Sixty times a year we need the bar that carries the two lower antennas of a vehicle's mast and links the mast's lower and upper halves.

Its axis lies 589 mm above the floor. Below, at 570 mm, end two 38.1 mm square posts at x = ±119 from the mid-line and a 31.75 mm one at x = 0. Above, at 608 mm, starts a single hollow post, 38.1 mm square, at x = 0. At each end a fork with a flat steel back, 92 high and 102 wide, with a 6 mm vent in its middle, is centred on the bar's axis at x = ±219. The forks must rise outward by 12°.

Each antenna with its fork weighs 2.6 kg. If one catches on a rack, the drive can push with 426 N, up to 459 mm from the mid-line. The upper post brings 111 N m fore and aft. The mast is oven-painted; no hollow may be sealed. The three lower posts already vent at their feet, through 6 mm holes in the bar they stand on.

A caught antenna is the worst load. From the outer face of the nearest post, 138 mm out, the lever is 321 mm, so 426 N make 137 N m. Square tube of 38.1 x 1.6 mm in S235 takes that bending at about 52 MPa. The antenna's weight adds little. The tube also fills the 38 mm between the posts and is flush with the 38.1 mm ones for welding; the slimmer middle post stands 3 mm back from its front and rear faces.

The forks' 12° are cut into the bar. Both ends are mitred so that the top is shorter than the bottom, with 438 mm between them on the axis. A fork's flat back then lies fully on the cut and needs no wedge or jig angle. The saw makes the mitre at no extra cost.

One 6 mm hole in the middle of the top wall opens into the upper post, so that air can leave it in the oven.

The model, in build123d:

```python
"""Lower crossbar."""

import math
from build123d import *

TUBE, TUBE_WALL, TUBE_R = 38.1, 1.6, 3
UPRIGHT_X = 119
LOW_BAR_L = 438
VENT_D = 6
FORK_RISE = 12
UP = (0, 0, 1)
DOWN = (0, 0, -1)
BASE = (Align.CENTER, Align.CENTER, Align.MIN)
CUT = Mode.SUBTRACT
SIDES = (-1, 1)


def sin(degrees):
    return math.sin(math.radians(degrees))


def cos(degrees):
    return math.cos(math.radians(degrees))


def facing(point, way):
    """A place whose z axis points that way."""
    return Location(Plane(point, z_dir=way))


def square_tube(size, length, mitre=0):
    """Along x, about its middle; mitred ends lean in at the top."""
    with BuildPart() as tube:
        with BuildSketch(Plane.YZ):
            RectangleRounded(size, size, TUBE_R)
            RectangleRounded(size - 2 * TUBE_WALL, size - 2 * TUBE_WALL, TUBE_R - TUBE_WALL, mode=CUT)
        extrude(amount=length / 2 + size, both=True)
        for s in SIDES:
            split(bisect_by=Plane((s * length / 2, 0, 0), z_dir=(s * cos(mitre), 0, sin(mitre))), keep=Keep.BOTTOM)
    return tube.part


def tube_holes(name):
    """Vents: place along the tube, the wall's direction and the diameter."""
    return {"foot bar": [(x, UP, VENT_D) for x in (-UPRIGHT_X, 0, UPRIGHT_X)], "upright": [], "middle post": [],
            "lower crossbar": [(0, UP, VENT_D)], "post": [], "upper crossbar": [(0, DOWN, VENT_D)]}[name]


name = "lower crossbar"
size = TUBE
length = LOW_BAR_L
mitre = FORK_RISE

with BuildPart() as tube:
    add(square_tube(size, length, mitre))
    for x, way, d in tube_holes(name):
        with Locations(facing((x, 0, 0), way)):
            Cylinder(d / 2, size, align=BASE, mode=CUT)

result = tube.part
```
